In the nose of a ride-on floor scrubber, a vertical steering tube of 100 mm diameter passes through a 5 mm steel floor plate; this part must lead the drive wheel's push, up to 1,250 N at the floor 310 mm below and in any horizontal direction, from the tube to the frame's rails. With the tube's axis as datum, x sideways and y to the rear, the rails stand on the plate: the side ones have inner faces running from x = ±140.4 at y = -70 to ±171.2 at y = 25, and a cross rail's front face lies at y = 105, with grommet lips 25 mm wide at x = -140, -100, -60, 100 and 140 that reach down to 7 mm above the plate. Keep clear of 40 mm grommets at (140, 55) and (-156, 58), 25 mm posts at (±70, -95), and M5 screw tips 4 mm high at (±80, 80); 400 are needed a year.

The push arrives as a moment, 1,250 N x 0.31 m = 390 N m, which tries to tilt the tube in the thin floor plate. A second plate round the tube, welded to it and to the rails, is the shortest way out. I make it 8 mm thick: by itself it is (8/5)³ = 4 times as stiff as the floor plate.

It is laser-cut S235, flat, with a 100.4 mm hole that slips over the tube. The flanks follow the slanted rails from y = -70 to 25, so each has a long weld. Behind that the plate steps in to x = ±112 and passes the cable grommets. It stays 10 mm short of the cross rail except for a tongue 80 mm wide at its tip, which reaches the rail between the grommet lips. Two 10 mm holes let the screw tips stand free. The front edge ends 12 mm short of the posts.

The part in FreeCAD (millimetres):

```python
"""Pivot doubler. Carries the drive wheel's push from the pivot tube to the rails."""

import FreeCAD as App
import Part
from FreeCAD import Vector
from math import cos, radians, sin, tan

SIDES = (1, -1)
THICK = 8
RAIL = 40
RAIL_X = 215
RAIL_KNEE = 95
RAIL_TURN = 18
TUBE_D = 100


def polygon(points):
    """A face through (u, v) or (u, v, corner radius)."""
    corners, edges = [], []
    for a, (u, v, *r), b in zip([points[-1], *points], points, [*points[1:], points[0]]):
        p = Vector(u, v, 0)
        if not r:
            corners.append([p])
            continue
        r = r[0]
        back = (Vector(a[0], a[1], 0) - p).normalize()
        on = (Vector(b[0], b[1], 0) - p).normalize()
        half = back.getAngle(on) / 2
        middle = (back + on).normalize()
        corners.append([p + back * (r / tan(half)), p + middle * (r * (1 / sin(half) - 1)), p + on * (r / tan(half))])
    for corner, following in zip(corners, [*corners[1:], corners[0]]):
        if len(corner) == 3:
            edges.append(Part.Arc(*corner).toShape())
        if (corner[-1] - following[0]).Length > 1e-6:
            edges.append(Part.LineSegment(corner[-1], following[0]).toShape())
    return Part.Face(Part.Wire(edges))


def mirrored(half):
    """A whole outline from its +u half."""
    return [*half, *[(-p[0], *p[1:]) for p in reversed(half) if p[0]]]


CROSS_RAIL_Y = 125
SHROUD_HOLES = [(80, -165), (80, 80)]
SHROUD_SCREWS = [(s * x, y) for s in SIDES for x, y in SHROUD_HOLES]


def flat(outline, t, holes=()):
    """A flat cut piece on z = 0, with holes as (diameter, centres)."""
    piece = outline.extrude(Vector(0, 0, t))
    for d, centres in holes:
        for x, y in centres:
            piece = piece.cut(Part.makeCylinder(d / 2, t, Vector(x, y, 0)))
    return piece


on_rail = lambda y: (RAIL_X - (RAIL_KNEE - y) * tan(radians(RAIL_TURN)) - RAIL / 2 / cos(radians(RAIL_TURN)), y)
rear = CROSS_RAIL_Y - RAIL / 2
outline = polygon(mirrored([on_rail(-70), on_rail(25), (112, 25, 10), (112, rear - 10, 10), (50, rear - 10), (40, rear)]))

result = flat(outline, THICK, [(TUBE_D + 0.4, [(0, 0)]), (10, SHROUD_SCREWS[1::2])])
Part.show(result)
```
